A toy quadcopter's side frame has to click in when it is open and when it is folded. One spring a side does this for both of the frame's hinges.

Distances are from the spring's middle:
- It bears on two fixed bridges, 1.4 mm wide, centred at ±23.7 mm.
- A cam tooth of the frame presses on it from the other side at each end, between 33.7 and 37.4 mm. Fixed stops stand at ±37.65 mm.
- Clicked in, it should lie straight and press on each tooth with about 10 N. In passing, the tooth pushes it a further 0.6 mm.
- The teeth slide over its long edges, which must not cut the plastic.
- There is 2.6 mm of height for it.
- 200,000 are needed a year.

A straight leaf across both bridges serves two hinges with one piece. I cut it from round-edged flat wire of stainless spring steel 301, 0.8 x 2.5 mm, so the edges that meet the teeth already have a radius of 0.35 mm. It is 74.8 mm long, which leaves 0.25 mm to each stop.

To press while lying straight, it is bowed 20° between the bridges before fitting. Each end then stands off by 10°, or 2.1 mm at the tooth, 12 mm beyond the bridge. The leaf's stiffness there is about 4.8 N/mm, which gives 10 N.

When a tooth passes, the force rises to about 13 N. The bending moment at the bridge is then 154 N mm, and the stress about 640 MPa, which hard-rolled 301 stands without setting.

The model, in build123d:

```python
"""Detent spring, drawn straight, as it lies when clicked in; it is made with a bow of 20° between the bridges."""

from build123d import *

ROTOR_Y = 40
KNUCKLE_YS = (33.7, 44.3)
WIRE_SLOT_W = 2.6
PRONGS = ((KNUCKLE_YS[0], ROTOR_Y - WIRE_SLOT_W / 2), (ROTOR_Y + WIRE_SLOT_W / 2, KNUCKLE_YS[1]))
SPRING_T = 0.8
SPRING_W = 2.5
SPRING_EDGE_R = 0.35
CAM_YS = (KNUCKLE_YS[0], PRONGS[0][1] - 1.3)
SPRING_END = CAM_YS[1]


def plan(xs, ys, radius=0):
    with BuildSketch() as sketch:
        with Locations((sum(xs) / 2, sum(ys) / 2)):
            Rectangle(abs(xs[1] - xs[0]), abs(ys[1] - ys[0]))
        if radius:
            fillet(sketch.vertices(), radius)
    return sketch.sketch


def about(middle, width):
    return middle - width / 2, middle + width / 2


def along_y(sketch, y0, y1, mode=Mode.ADD):
    """Extrudes a section (x, z) from y0 to y1."""
    extrude(Plane.XZ.offset(-y0) * sketch, amount=abs(y1 - y0), dir=(0, y1 - y0, 0), mode=mode)


with BuildPart() as spring:
    along_y(plan(about(0, SPRING_T), about(0, SPRING_W), SPRING_EDGE_R), -SPRING_END, SPRING_END)

result = spring.part
```
